Design the centre section of a small servo's case. Millimetres; x from the case centre, z from the table. Covers meet it at z 4.8 (40.1 × 19.4) and z 26.1 (40.7 × 20, opening 38.7 × 18), clamped by 2 mm screws at x ±18, y ±7.6, in 4 mm columns of the upper cover. On the centre line it carries:

- x 10.3: 17 mm motor from below, face z 22.7, boss 6 × 1.2, two 1.6 holes at y ±5.5; its 3.8 pinion ends at z 27.4.
- x 10.0: 2 mm pin, foot z 30.4. Its gear rests at z 32.4; that gear's 8.6 bore surrounds the support above z 27.3.
- x 1.0: bush 4 × 2, foot z 23.5, under a 16 mm wheel at z 25.6 to 26.8.
- x −10.1: bearing 9 × 3, foot z 22.3, 110 N.
- Below that: potentiometer 11 square, face z 21.3, bush 7 × 0.7, ear top z 17.3, ear screw at x −2.4.
- Board 16.8 wide, top z 9.0.

Gear centres hold ±0.06. −10 to 50 °C; 100,000 yearly.

Every gear axis starts in this piece, so it is one injection moulding in glass-filled PBT, which is stiff and keeps its size. A 1.5 mm deck separates motor and gears. The bearing, pin and motor seats are positioned from the bush seat at x 1.0.

The pin at x 10.0 stands over the motor's pinion. A hood with a 1.4 mm roof covers the pinion, and a boss with a gusset rises from it to z 32.4. The 16 mm wheel reaches under that boss, so its nest is 1.5 mm longer than the wheel needs: the wheel is set down to one side and slid in.

The bearing seat is 8.97 mm and the bush seat 3.98 mm, both light presses. Two pegs enter the motor's face holes and stop it turning.

A lip 1 mm high enters the upper cover with 0.1 mm play, and six crush ribs take up that play. The screw passages are 21 mm long, so they are cored from both ends and taper to the middle.

The model, in CadQuery:

```python
"""Middle case."""

import cadquery as cq
from math import cos, radians, sin, tan

LENGTH = 40.7
WIDTH = 20
CORNER_R = 0.9
LOW_SEAM_Z = 4.8
SEAM_Z = 26.1
CASE_DRAFT = 0.8
CORE_DRAFT = 0.6
SHUT_DRAFT = 3.5
WALL = 1
DECK = 1.5
LIP, LIP_H, LIP_PLAY = 0.85, 1, 0.1
CRUSH, CRUSH_R, CRUSH_X = 0.03, 0.4, 10  # six ribs on the deck's lip centre the gear cover without play
DECK_TOP = 25.3  # the deck lies sunk inside its lip
DECK_Z = DECK_TOP - DECK
SCREW_X = 18
SCREW_Y = 7.6
SCREW_HOLE = 2.3
PILOT_D = 1.6
COLUMN_R = 2
# module, pinion teeth, wheel teeth, wheel shift
STAGE_1 = (0.3, 10, 52, -0.4)
STAGE_2 = (0.3, 12, 48, -0.4)
STAGE_4 = (0.5, 11, 33, -0.2)
PINION_SHIFT = 0.4


def centres(stage):
    module, pinion, wheel, shift = stage
    return module * ((pinion + wheel) / 2 + PINION_SHIFT + shift)


def tip_d(stage):
    module, _, wheel, shift = stage
    return module * (wheel + 2 + 2 * shift)


OUTPUT_X = -10.1
CENTRE_X = OUTPUT_X + centres(STAGE_4)
SECOND_X = CENTRE_X + centres(STAGE_2)
MOTOR_X = CENTRE_X + centres(STAGE_1)
PIN_D = 2
PRESS = 0.02
SECOND_PIN_Z = 30.4
PIN_PLAY = 0.01
BUSH_D = 4
BUSH_BOSS_D = 6.6
LOWER_BUSH_Z = 23.5
PIN_BOSS_D = 4.2
END_PLAY = 0.05
GEAR_2_Z = 32.45
GEAR_1_ROOM_D, GEAR_1_SLIDE = tip_d(STAGE_1) + 0.5, 1.5
HOOD_R, HOOD_BORE_R, HOOD_Z, HOOD_T, GUSSET_H, GUSSET_T = 3.6, 2.8, 27.8, 1.4, 2.4, 1  # over the motor pinion
LOWER_BEARING = (5, 9, 3)
LOWER_BEARING_Z = DECK_TOP - LOWER_BEARING[2]
BEARING_PRESS = 0.03
BEARING_WALL = 1.2
MOTOR_D = 17
MOTOR_Z = 22.7
MOTOR_BOSS_D = 6
MOTOR_BOSS_H = 1.2
MOTOR_HOLE_Y = 5.5
PEG_D = 1.4
PEG_H = 0.8
MOTOR_PLAY = 0.04
POCKET_HALF, POCKET_END, CRADLE_Z = 8.75, -19.1, 12
POT_W = 11
POT_H = 5
POT_Z = 21.3
POT_BUSH_D = 7
POT_EAR_X = 7.7
POT_EAR_T = 1
POT_SCREW_L = 5
POT_BASE_Z = POT_Z - POT_H
CASE_SEATS = ((CENTRE_X, BUSH_D - PRESS, DECK_TOP, LOWER_BUSH_Z), (OUTPUT_X, LOWER_BEARING[1] - BEARING_PRESS, DECK_TOP, LOWER_BEARING_Z),
              (SECOND_X, PIN_D + PIN_PLAY, GEAR_2_Z - END_PLAY, SECOND_PIN_Z),
              (MOTOR_X, MOTOR_BOSS_D + MOTOR_PLAY, MOTOR_Z, MOTOR_Z + MOTOR_BOSS_H + 0.1))
BOARD_Z = 8.2
BOARD_T = 0.8
LEDGE_XS = (-13.5, -1)
LEDGE_T = 0.9
LEDGE_Y = 7.6
SCREWS = [(i * SCREW_X, j * SCREW_Y) for i in (-1, 1) for j in (-1, 1)]


def level(z, x=0, y=0):
    return cq.Workplane("XY", origin=(x, y, z))


def polar(r, angle):
    return r * cos(angle), r * sin(angle)


def turned(profile):
    """A solid of revolution about Z from (radius, z) corners."""
    return cq.Workplane("XZ").polyline(profile).close().revolve(360, (0, 0, 0), (0, 1, 0))


def rounded(length, width, r, points=((0, 0),)):
    """Plan of rounded rectangles centred on the points."""
    return cq.Sketch().push(list(points)).rect(length, width).reset().vertices().fillet(r).reset()


def drafted(plan, z0, z1, angle):
    """A plan at z0, extruded to z1 with walls that lean in by the angle."""
    return level(z0).placeSketch(plan).extrude(z1 - z0, taper=angle)


def gear_room(inset, z0, z1, angle=0):
    """The room in the gear cover, between its four screw bosses, with walls that lean in from z0 to z1."""
    x, y = LENGTH / 2 - WALL - inset, WIDTH / 2 - WALL - inset
    r = COLUMN_R + inset + abs(z1 - z0) * tan(radians(angle))
    places = [(sx + (sx > 0) * 6 - 3, sy + (sy > 0) * 6 - 3) for sx, sy in SCREWS]
    columns = drafted(rounded(6 + 2 * r, 6 + 2 * r, r, places), z1, z0, angle)
    return level(z0).rect(2 * x, 2 * y).extrude(z1 - z0, taper=angle).cut(columns)


def motor_room(z0, z1, angle):
    """The room in the middle case: round at the motor, with two screw columns at the cable end."""
    y, x = POCKET_HALF, POCKET_END
    r = COLUMN_R + 0.1 + abs(z1 - z0) * tan(radians(angle))
    places = [(-SCREW_X - 3, SCREW_Y + 3), (-SCREW_X - 3, -SCREW_Y - 3)]
    columns = drafted(rounded(6 + 2 * r, 6 + 2 * r, r - 1.1, places), z1, z0, angle)
    return (
        level(z0)
        .moveTo(x, -y)
        .lineTo(MOTOR_X, -y)
        .threePointArc((MOTOR_X + y, 0), (MOTOR_X, y))
        .lineTo(x, y)
        .close()
        .extrude(z1 - z0, taper=angle)
        .cut(columns)
    )


def post(x, y, d, z0, z1, draft=CORE_DRAFT):
    """A round boss of diameter d at its free end z1, widening toward its root z0."""
    root = d / 2 + abs(z1 - z0) * tan(radians(draft))
    return turned([(0, z0), (root, z0), (d / 2, z1), (0, z1)]).translate((x, y, 0))


def socket(x, y, d, mouth, floor, lead=0.2):
    """A blind seat with a lead-in at its mouth."""
    way = 1 if floor > mouth else -1
    profile = [(0, mouth), (d / 2 + lead, mouth), (d / 2, mouth + way * 1.5 * lead), (d / 2, floor), (0, floor)]
    return turned(profile).translate((x, y, 0))


def rib(x0, x1, y0, y1, z0, z1):
    """A rib of that plan at its free end z1, widening toward its root z0."""
    grow = 2 * abs(z1 - z0) * tan(radians(CORE_DRAFT))
    return (
        level(z0, (x0 + x1) / 2, (y0 + y1) / 2)
        .rect(abs(x1 - x0) + grow, abs(y1 - y0) + grow)
        .extrude(z1 - z0, taper=CORE_DRAFT)
    )


def hood_bore(top):
    """The tapered room for the motor pinion, from the underside of the deck up."""
    return post(MOTOR_X, 0, 2 * (HOOD_BORE_R - (top - DECK_Z) * tan(radians(SHUT_DRAFT))), DECK_Z, top, SHUT_DRAFT)


def motor_cradle():
    """Two arms and the arc between them, open toward the motor's far side."""
    lean = (DECK_Z - CRADLE_Z) * tan(radians(CORE_DRAFT))
    inner, outer = MOTOR_D / 2 + 0.04, MOTOR_D / 2 + 0.94 + 2 * lean
    ix, ox = polar(inner, radians(118))[0], polar(outer, radians(135))[0]
    return (
        post(MOTOR_X, 0, 2 * (outer - lean), DECK_Z, CRADLE_Z)
        .union(rib(MOTOR_X + ox + lean, MOTOR_X, -WIDTH / 2, WIDTH / 2, DECK_Z, CRADLE_Z))
        .intersect(rib(MOTOR_X - WIDTH, MOTOR_X + ix - lean, -WIDTH, WIDTH, DECK_Z, CRADLE_Z))
        .cut(post(MOTOR_X, 0, 2 * (inner + lean), DECK_Z, CRADLE_Z, -CORE_DRAFT))
    )


def make_middle_case():
    room = motor_room(LOW_SEAM_Z, DECK_Z, CORE_DRAFT).cut(motor_cradle())
    for boss in ((MOTOR_X, 0, MOTOR_BOSS_D + 2.6, DECK_Z, MOTOR_Z), (CENTRE_X, 0, BUSH_BOSS_D, DECK_Z, MOTOR_Z),
                 (OUTPUT_X, 0, LOWER_BEARING[1] + 2 * BEARING_WALL, DECK_Z, POT_Z), (OUTPUT_X + POT_EAR_X, 0, 4, DECK_Z, POT_BASE_Z + POT_EAR_T)):
        room = room.cut(post(*boss))
    for side in (1, -1):
        room = room.cut(rib(MOTOR_X - 0.8, MOTOR_X + 0.8, side * 4, side * WIDTH / 2, DECK_Z, MOTOR_Z))
        room = room.cut(post(MOTOR_X, side * MOTOR_HOLE_Y, PEG_D - 0.2, MOTOR_Z, MOTOR_Z - PEG_H, 7))
        room = room.cut(rib(OUTPUT_X - 0.5, OUTPUT_X + 0.5, side * (POT_W / 2 + 0.15), side * WIDTH / 2, DECK_Z, POT_Z - 3))
        for x in LEDGE_XS:
            room = room.cut(rib(x - LEDGE_T / 2, x + LEDGE_T / 2, side * LEDGE_Y, side * WIDTH / 2, DECK_Z, BOARD_Z + BOARD_T))

    case = drafted(rounded(LENGTH, WIDTH, CORNER_R), SEAM_Z, LOW_SEAM_Z, CASE_DRAFT)
    # Lip, sunk deck and hood
    lip = gear_room(LIP_PLAY, SEAM_Z, SEAM_Z + LIP_H).faces(">Z").edges().chamfer(0.15)
    case = case.union(lip)
    crush_rib = turned([(0, 0), (CRUSH_R, 0), (CRUSH_R, LIP_H / 2), (0.1, LIP_H - 0.1), (0, LIP_H - 0.1)])
    x, y = (size / 2 - WALL + CRUSH - CRUSH_R for size in (LENGTH, WIDTH))
    for px, py in [(x, 0), (-x, 0)] + [(i * CRUSH_X, j * y) for i in (1, -1) for j in (1, -1)]:
        case = case.union(crush_rib.translate((px, py, SEAM_Z)))
    case = case.cut(gear_room(LIP_PLAY + LIP, SEAM_Z + LIP_H, DECK_TOP, CORE_DRAFT))
    case = case.union(post(MOTOR_X, 0, 2 * HOOD_R, DECK_TOP, HOOD_Z + HOOD_T))
    # Gear 1 is set down in this nest and pushed to its end, under the second pin's boss, where it lies over its bush
    nest_h = HOOD_Z + HOOD_T - DECK_TOP
    nest_d = GEAR_1_ROOM_D + 2 * nest_h * tan(radians(CORE_DRAFT))
    nest = (
        level(HOOD_Z + HOOD_T, CENTRE_X - GEAR_1_SLIDE / 2)
        .slot2D(GEAR_1_SLIDE + nest_d, nest_d)
        .extrude(-nest_h, taper=CORE_DRAFT)
    )
    case = case.cut(nest)
    case = case.union(post(SECOND_X, 0, PIN_BOSS_D, HOOD_Z, GEAR_2_Z - END_PLAY))
    foot, top = HOOD_R - 0.1, PIN_BOSS_D / 2 - 0.3
    gusset = (
        cq.Workplane("YZ", origin=(MOTOR_X, 0, HOOD_Z + HOOD_T))
        .polyline([(-foot, 0), (foot, 0), (top, GUSSET_H), (-top, GUSSET_H)])
        .close()
        .extrude(GUSSET_T / 2, both=True)
    )
    case = case.union(gusset).cut(room)
    # Seats and passages
    for x, d, mouth, floor in CASE_SEATS:
        case = case.cut(socket(x, 0, d, mouth, floor))
    case = case.cut(hood_bore(HOOD_Z))
    case = case.cut(socket(OUTPUT_X, 0, POT_BUSH_D + 0.05, POT_Z, LOWER_BEARING_Z))
    case = case.cut(socket(OUTPUT_X + POT_EAR_X, 0, PILOT_D, POT_BASE_Z + POT_EAR_T, POT_BASE_Z + POT_SCREW_L + 1.3, 0.25))
    for x, y in SCREWS:
        for end in (LOW_SEAM_Z, SEAM_Z):
            case = case.cut(post(x, y, SCREW_HOLE - 0.1, end, (LOW_SEAM_Z + SEAM_Z) / 2))
    return case


result = make_middle_case()
```
